- Soft cover for a fixed post; two of them locate a glass burette in a clamp.
- It fits a painted metal peg, 6 mm thick at the foot with 2° draft, 13 mm high, with a 0.8 mm fillet at its root. The peg stands on an 11.7 mm seat, the datum.
- The burette, 12 to 18 mm across, lies at right angles to the peg and is pressed sideways against the sleeve with up to 11 N.
- The sleeve must bring the tube's axis to 8 mm above the seat and keep it there. Metal lies 3.2 mm below the seat's level.
- The user lays the tube in over the peg's free end.
- Dilute acid and alkali, 70% ethanol, 5 to 40 °C.
- Users renew it by hand.
- 60,000 a year.

To hold the tube at one height, the sleeve narrows from 11 mm at its ends to a 9.3 mm waist, 8 mm above the seat. The waist's curve has a radius of about 18 mm, twice that of the largest tube, so every size settles at its lowest point. An 18 mm tube then clears the metal behind it by about 2 mm.

EPDM grips glass without scratching it and stands dilute acid, alkali and ethanol. The bore is 5.2 mm, so the sleeve stretches 0.8 mm over the peg and needs no glue. It is blind and 14 mm deep, which covers the peg's end. A 2 mm cone on top guides the tube in.

The waist can't be drawn straight out of a mould, so the mould is split along the sleeve, with a core pin for the bore.

The part in CadQuery (millimetres):

```python
"""Waisted sleeve."""

import math

import cadquery as cq

DRAFT = 2
ROOT_R = 0.8
PEG_D, PEG_H = 6, 13
WAISTED_D, WAIST_D, WAISTED_H, WAISTED_BAND = 11, 9.3, 16, 2.5
SLEEVE_CONE = 2
SLEEVE_BORE = PEG_D - 0.8  # as moulded, before it is stretched on
SHOULDER_R = 4


def bored(blank):
    """A sleeve with its blind bore, which stretches over the peg."""
    bore = (
        cq.Workplane("XY")
        .circle(SLEEVE_BORE / 2)
        .extrude(PEG_H + 1, taper=DRAFT)
        .faces(">Z")
        .edges()
        .fillet(1)
    )
    return (
        blank.cut(bore)
        .faces("<Z")
        .edges(cq.selectors.RadiusNthSelector(0))
        .fillet(ROOT_R)
    )


r = WAISTED_D / 2
middle = WAISTED_H / 2

# The waist is an arc between the bands, blended into them by the shoulder arcs
sag = r - WAIST_D / 2
waist_r = ((middle - WAISTED_BAND) ** 2 + sag**2) / (2 * sag)
shoulder_x = r - SHOULDER_R
reach = math.sqrt((waist_r + SHOULDER_R) ** 2 - (WAIST_D / 2 + waist_r - shoulder_x) ** 2)
turn = math.asin(reach / (waist_r + SHOULDER_R))


def shoulder(angle, side):
    """A point on the lower (side -1) or upper (side 1) shoulder arc."""
    return (
        shoulder_x + SHOULDER_R * math.cos(angle),
        middle + side * (reach - SHOULDER_R * math.sin(angle)),
    )


sleeve = (
    cq.Workplane("XZ")
    .moveTo(0, 0)
    .lineTo(r, 0)
    .lineTo(*shoulder(0, -1))
    .threePointArc(shoulder(turn / 2, -1), shoulder(turn, -1))
    .threePointArc((WAIST_D / 2, middle), shoulder(turn, 1))
    .threePointArc(shoulder(turn / 2, 1), shoulder(0, 1))
    .lineTo(r, WAISTED_H)
    .lineTo(0, WAISTED_H + SLEEVE_CONE)
    .close()
    .revolve(360, (0, 0, 0), (0, 1, 0))
)

result = bored(sleeve)
```
